This gear drives the reducer of a robot joint from the motor's shaft, and the workshop must be able to change it. Measure forward from where the shaft's taper is 22 mm across; it runs on 1 mm behind that.
- Shaft: taper 1 in 10, 22 mm at 0, 36 long, with an M6 thread in its end. A 4 mm key lies from 5 to 19, its top 11.6 from the axis.
- Teeth: 15, module 1, 20°, shift +0.2, full depth from 56 to 71.
- The reducer leaves a 32 mm passage.
- Load: 16 N m peak, with 2,270 N on the teeth from one side, reversing in the gear each turn.
- It runs in grease.
- Our hobs end square.

Quantity: 4,000 a year.

The teeth need a hard skin and the thin walls over the taper a tough core, so the part is 16MnCr5, turned, hobbed and case-hardened, with the bore ground afterwards.

The bore bears on the taper alone. It is 37 mm deep, 1 more than the shaft's end, and 0.02 mm small, so a screw through the 6.6 mm hole draws it tight. The hub is 28 across and leaves 1.8 mm outside the groove where the keyway tool runs out. Past the key the shank drops to 25, then a cone leads down to the 17.4 mm tooth tips. A second groove at the bore's end frees the grinding wheel.

A square-ended hob leaves the gaps blunt at their ends. A V behind them, as wide as the gap and on the hob's 21 mm radius, would rise to a point over another 8.6 mm, but the hob cuts 0.4 mm deeper and runs out over 9.5 mm, so it takes the point away. Blunt ends do no harm here, 4 mm clear of the cone. So the gaps end in the hob's own run-out, 2.25 mm deep at 56 and ending at 46.5, and no V cutter is needed.

The part in FreeCAD (millimetres):

```python
"""Pinion. z = 0 is where the shaft's taper is 22 mm across, and forward is -z; PINION_Z is that place on the motor."""

import FreeCAD as App
import Part
from FreeCAD import Vector
from math import acos, cos, degrees, pi, radians, sin, tan

CLEAR = {2.5: 2.9, 3: 3.4, 4: 4.5, 6: 6.6, 8: 9}  # ISO 273 medium
LEAD_IN = 0.5
FILLET = 0.5
NOSE_D, NOSE_L, NOSE_TAPER, NOSE_GRIP = 22, 36, 10, 0.02  # ISO 775 shaft end, 1 in 10; the pinion's screw draws it tight
NOSE_MID_D = NOSE_D - NOSE_L / 2 / NOSE_TAPER  # both keyways are parallel to the axis, and measured from this diameter
NOSE_DRAW = 1
NOSE_KEY = (4, 4, 14, 2.5)
PINION_Z, PINION_L = -16, 71
PINION_HUB_D, PINION_HUB_L = 28, 21.5
PINION_SHANK_D, PINION_SHANK_L, PINION_CONE_L = 25, 38.5, 4
PINION_M, PINION_TEETH, PINION_SHIFT, BACKLASH = 1, 15, 0.2, 0.05
PINION_D = PINION_M * (PINION_TEETH + 2 + 2 * PINION_SHIFT)
TOOTH_L, HOB_R = 15, 21  # full depth; behind it the gaps run out to a blunt end, on the hob's radius
RUN_OUT_DEPTH = 2.25 * PINION_M  # from tip to root, as the hob cuts
PINION_BORE_L = NOSE_L + NOSE_DRAW  # it seats on the taper alone
PINION_KEYWAY_R, PINION_KEYWAY_L = NOSE_MID_D / 2 + 1.8, 17  # DIN 6885, within the hub
PINION_RELIEF_W = 3
PINION_RELIEFS = [(24.4, -PINION_KEYWAY_L - PINION_RELIEF_W), (20, -PINION_BORE_L)]  # diameter and far flank: the keyway tool and the grinding wheel run out there


def polar(r, angle):
    return Vector(r * cos(radians(angle)), r * sin(radians(angle)), 0)


def outline(points):
    """A closed section. A corner (u, v, "R", size) is rounded and (u, v, "C", size) is chamfered."""
    corners = [Vector(p[0], 0, p[1]) for p in points]
    edges = []
    first = last = None
    for i, corner in enumerate(corners):
        start = end = corner
        cut_corner = None
        if len(points[i]) == 4:
            kind, size = points[i][2:]
            back = (corners[i - 1] - corner).normalize()
            ahead = (corners[(i + 1) % len(corners)] - corner).normalize()
            half = back.getAngle(ahead) / 2
            setback = size / tan(half) if kind == "R" else size
            start, end = corner + back * setback, corner + ahead * setback
            if kind == "R":
                middle = corner + (back + ahead).normalize() * (size / sin(half) - size)
                cut_corner = Part.Arc(start, middle, end)
            else:
                cut_corner = Part.LineSegment(start, end)
        if last is None:
            first = start
        else:
            edges.append(Part.LineSegment(last, start).toShape())
        if cut_corner:
            edges.append(cut_corner.toShape())
        last = end
    edges.append(Part.LineSegment(last, first).toShape())
    return Part.Face(Part.Wire(edges))


def turned(points):
    """The outline, revolved about the z axis."""
    return outline(points).revolve(Vector(0, 0, 0), Vector(0, 0, 1), 360)


def gap_angle(m, teeth, shift, r):
    """Half the gap between two 20 degree involute teeth at the radius r, in degrees."""
    involute, alpha = lambda a: tan(a) - a, radians(20)
    base = m * teeth / 2 * cos(alpha)
    return degrees(pi / 2 / teeth - (2 * shift * tan(alpha) - BACKLASH / m) / teeth - involute(alpha) + involute(acos(min(base / r, 1))))


def tooth_gap(m, teeth, shift, top):
    """That gap, centred on +x, from the root out to the radius top."""
    root = m * (teeth / 2 + shift - 1.25)
    radii = [root + (top - root) * k / 4 for k in range(5)]
    flank = [(r, gap_angle(m, teeth, shift, r)) for r in radii]
    left_points = [polar(r, half) for r, half in flank]
    right_points = [polar(r, -half) for r, half in flank]
    left, right = Part.BSplineCurve(), Part.BSplineCurve()
    left.interpolate(left_points)
    right.interpolate(right_points)
    tip = Part.LineSegment(left_points[-1], right_points[-1])
    bottom = Part.Arc(right_points[0], Vector(root, 0, 0), left_points[0])
    return Part.Face(Part.Wire([c.toShape() for c in (left, tip, right, bottom)]))


nose_r = lambda z: (NOSE_D - (PINION_Z - z) / NOSE_TAPER) / 2
PINION_OUTSIDE = [  # z = 0 is the mouth of the taper
    (0, -PINION_L),
    (PINION_D / 2, -PINION_L, "C", 0.3),
    (PINION_D / 2, -PINION_SHANK_L - PINION_CONE_L, "R", 1.5),
    (PINION_SHANK_D / 2, -PINION_SHANK_L, "R", 1),
    (PINION_SHANK_D / 2, -PINION_HUB_L - 1.5, "R", 0.8),
    (PINION_HUB_D / 2, -PINION_HUB_L),
    (PINION_HUB_D / 2, 0, "C", LEAD_IN),
    (0, 0),
]
pinion_bore_r = lambda z: nose_r(PINION_Z + z) - NOSE_GRIP / 2
PINION_BORE = [
    (PINION_HUB_D / 2, 0),
    (pinion_bore_r(0), 0, "C", 0.8),
    (pinion_bore_r(-PINION_BORE_L), -PINION_BORE_L),
    (CLEAR[6] / 2, -PINION_BORE_L),
]
RUN_OUT_AXIS = (Vector(PINION_D / 2 - RUN_OUT_DEPTH + HOB_R, 0, TOOTH_L - PINION_L), Vector(0, 1, 0))

gap_end = tooth_gap(PINION_M, PINION_TEETH, PINION_SHIFT, PINION_D / 2 + 0.2).translated(Vector(0, 0, TOOTH_L - PINION_L))
gap = gap_end.extrude(Vector(0, 0, -TOOTH_L - 1))
gap = gap.fuse(gap_end.revolve(*RUN_OUT_AXIS, 30))  # the hob's own run-out

pinion = turned(PINION_OUTSIDE)
pinion = pinion.cut(turned([*PINION_BORE, (CLEAR[6] / 2, -PINION_L), (0, -PINION_L), (0, 1), (PINION_HUB_D / 2, 1)]))
for d, z in PINION_RELIEFS:
    pinion = pinion.cut(turned([(0, z), (d / 2, z, "R", FILLET), (d / 2, z + PINION_RELIEF_W, "R", FILLET), (0, z + PINION_RELIEF_W)]))
keyway_l = PINION_KEYWAY_L + FILLET
pinion = pinion.cut(Part.makeBox(PINION_KEYWAY_R, NOSE_KEY[0], keyway_l, Vector(0, -NOSE_KEY[0] / 2, -keyway_l)))
pinion = pinion.removeSplitter()
gaps = [gap.rotated(Vector(0, 0, 0), Vector(0, 0, 1), (k + 0.5) * 360 / PINION_TEETH) for k in range(PINION_TEETH)]
pinion = pinion.cut(gaps).removeSplitter()

result = pinion
Part.show(result)
```
